The left lid hinge of a console drawer needs its fixed half. It lies on the side wall's inner face, carries the hinge shaft and stops the lid at full opening. All sizes in mm from the hinge axis and that wall face.

Wall screws, M4, come through from outside at 13, 28 and 43 behind the axis, 4.3 above it. The shaft's stub is a hexagon, 9.8 across flats and 2.58 long, to be riveted flush with the wall face, which swells it to fill a hole of 10; it passes on 3.8 N m. The lid's lug moves in the band 5.7 to 8.0 from the wall and reaches 15 below the axis. At full opening its forward face stands plumb under the axis and pushes forward with a moment of 17.5 N m.

Keep clear of the deck 16.8 below, a cover 11.3 above and the cover's tab 52 behind. Keep clear of the lid too: its sides swing past 3.0 from the wall and, shut, end 12 ahead of the axis; its heel stays 11 from the wall. Office air; 3,000 a year.

The stop governs this part. A flange bent inward below the axis offers its end edge to the lug at a mean radius of 13.4 mm: 17.5 / 0.0134 = 1,300 N. The push acts 5.7 mm off the plate's middle and twists the short neck above the bend, which is 11.5 x 2.28 mm: 1,300 x 5.7 / (0.29 x 11.5 x 2.28²) = 430 MPa in shear.

Mild sheet would yield, so the leaf is C45, laser cut, bent, hardened to 38 HRC and nickel plated. The bend radius is 1.5 thicknesses. The flange reaches 9.3 mm from the wall, past the lug's band, and stays 2.3 mm above the deck.

The plate is 60 x 19 mm and ends 0.3 mm under the cover. Its three M4 holes are tapped. The hexagonal hole keeps the shaft from turning, and a countersink 12.3 mm across on the wall side takes the riveted head flush.

CAD program (OpenSCAD, mm):

```openscad
// Left tray leaf.

$fn = 96;

PLATE = 2.28;
high_row = 34.3;
hinge_y = 318;
hinge_z = 30;
hexagon = 10;
rivet_d = 12.3;
stop_drop = 14.5;
stop_bend = 1.5 * PLATE;

hinge_ys = [331, 346, 361];

eps = 0.01;

function arc(centre, r, from, to, steps = $fn / 4) = [
    for (i = [0 : steps])
        let (a = from + (to - from) * i / steps)
            centre + r * [cos(a), sin(a)]
];

// lays the XY plane onto YZ, with Z along X
module along_x() {
    rotate([90, 0, 90]) children();
}

module plate() {
    along_x()
        linear_extrude(PLATE)
            polygon(concat(
                [[-11.5, -8]],
                arc([48.5 - 2, -8 + 2], 2, 270, 360),
                arc([48.5 - 2, 11 - 2], 2, 0, 90),
                arc([-11.5 + 11, 11 - 11], 11, 90, 180)
            ));
}

// the stop at full opening
module stop() {
    outer_bend = stop_bend + PLATE;
    bend_centre = [outer_bend, outer_bend - stop_drop];

    rotate([90, 0, 0])
        linear_extrude(11.5)
            polygon(concat(
                [[9.3, -stop_drop]],
                arc(bend_centre, outer_bend, 270, 180),
                [[0, -8 + eps], [PLATE, -8 + eps]],
                arc(bend_centre, stop_bend, 180, 270),
                [[9.3, PLATE - stop_drop]]
            ));
}

module hex_hole() {
    along_x()
        translate([0, 0, -eps])
            cylinder(h = PLATE + 2 * eps, d = hexagon / cos(30), $fn = 6);
}

module screw_holes() {
    along_x()
        for (y = hinge_ys)
            translate([y - hinge_y, high_row - hinge_z, -eps])
                cylinder(h = PLATE + 2 * eps, d = 4);
}

// 45 degree cone
module rivet_seat() {
    along_x()
        translate([0, 0, -eps])
            cylinder(
                h = (rivet_d - hexagon) / 2 + 0.1 + eps,
                r1 = rivet_d / 2 + eps,
                r2 = hexagon / 2 - 0.1
            );
}

difference() {
    union() {
        plate();
        stop();
    }
    hex_hole();
    screw_holes();
    rivet_seat();
}
```
